On a small drone, this nut clamps a propeller hub, 7 mm thick and 11.3 mm wide at its top, onto a motor's M5 x 0.8 right-hand stud. The stud stands 6 mm above the hub, its last 0.5 mm chamfered, and nothing limits the height above. The rotor turns anticlockwise seen from above at up to 15,000 rpm with 17.5 mN m, and pupils fit and remove the nut with a hand spanner, so its free end must not be sharp. Two per drone make 6,000 a year.

Drag holds the blades back against an anticlockwise shaft, so it turns the nut clockwise and tightens a right-hand thread. No locking part is needed.

I turn it from 10 mm hexagon bar in 6061 aluminium, which is light and keeps every surface true to the thread's axis at 15,000 rpm. The lowest 1.4 mm stays hexagonal for the spanner. Above that the nut is 9 mm wide and curves into a round tip of 2.5 mm radius, 12.8 mm up.

The stud offers 5.5 mm of full thread and the nut has 6.2 mm. A blind hole can't be threaded to its bottom, so the tap goes to 8.6 mm and the drill to 9.8 mm. The curved flank still leaves about 0.8 mm of wall there. A 0.3 mm lead-in helps the nut to start straight.

The part in CadQuery (millimetres):

```python
"""Silver nut."""

from math import cos, radians, tan
import cadquery as cq

STUD_D = 5
STUD_PITCH = 0.8
NUT_AF, NUT_HEX_H, NUT_D, NUT_H, NUT_TIP_R = 10, 1.4, 9, 12.8, 2.5
NUT_THREAD, NUT_DRILL, NUT_LEAD_IN = 6.2, 4.2, 0.3  # full thread, of which the stud takes 5.5
NUT_TAP_DEPTH = NUT_THREAD + 3 * STUD_PITCH  # the tap's lead
NUT_DRILL_DEPTH = NUT_TAP_DEPTH + 1.5 * STUD_PITCH
NUT_FLANK_R = ((NUT_D / 2) ** 2 + (NUT_H - NUT_TIP_R - NUT_HEX_H) ** 2 - NUT_TIP_R ** 2) / (NUT_D - 2 * NUT_TIP_R)


def nut_blend():
    """Where the nut's flank runs into its round tip: radius, height."""
    f = NUT_FLANK_R / (NUT_FLANK_R - NUT_TIP_R)
    return (NUT_D / 2 - NUT_FLANK_R) * (1 - f), NUT_HEX_H + (NUT_H - NUT_TIP_R - NUT_HEX_H) * f


point = NUT_DRILL / 2 / tan(radians(70))

dome = (
    cq.Workplane("XZ")
    .moveTo(0, NUT_HEX_H)
    .lineTo(NUT_D / 2, NUT_HEX_H)
    .radiusArc(nut_blend(), -NUT_FLANK_R)
    .radiusArc((0, NUT_H), -NUT_TIP_R)
    .close()
    .revolve(360, (0, 0, 0), (0, 1, 0))
)

bore = (
    cq.Workplane("XZ")
    .polyline([(0, 0), (STUD_D / 2 + NUT_LEAD_IN, 0), (STUD_D / 2, NUT_LEAD_IN), (STUD_D / 2, NUT_TAP_DEPTH), (NUT_DRILL / 2, NUT_TAP_DEPTH),
               (NUT_DRILL / 2, NUT_DRILL_DEPTH), (0, NUT_DRILL_DEPTH + point)])
    .close()
    .revolve(360, (0, 0, 0), (0, 1, 0))
)

nut = (
    cq.Workplane("XY")
    .polygon(6, NUT_AF / cos(radians(30)))
    .extrude(NUT_HEX_H)
    .union(dome)
    .cut(bore)
)

result = nut
```
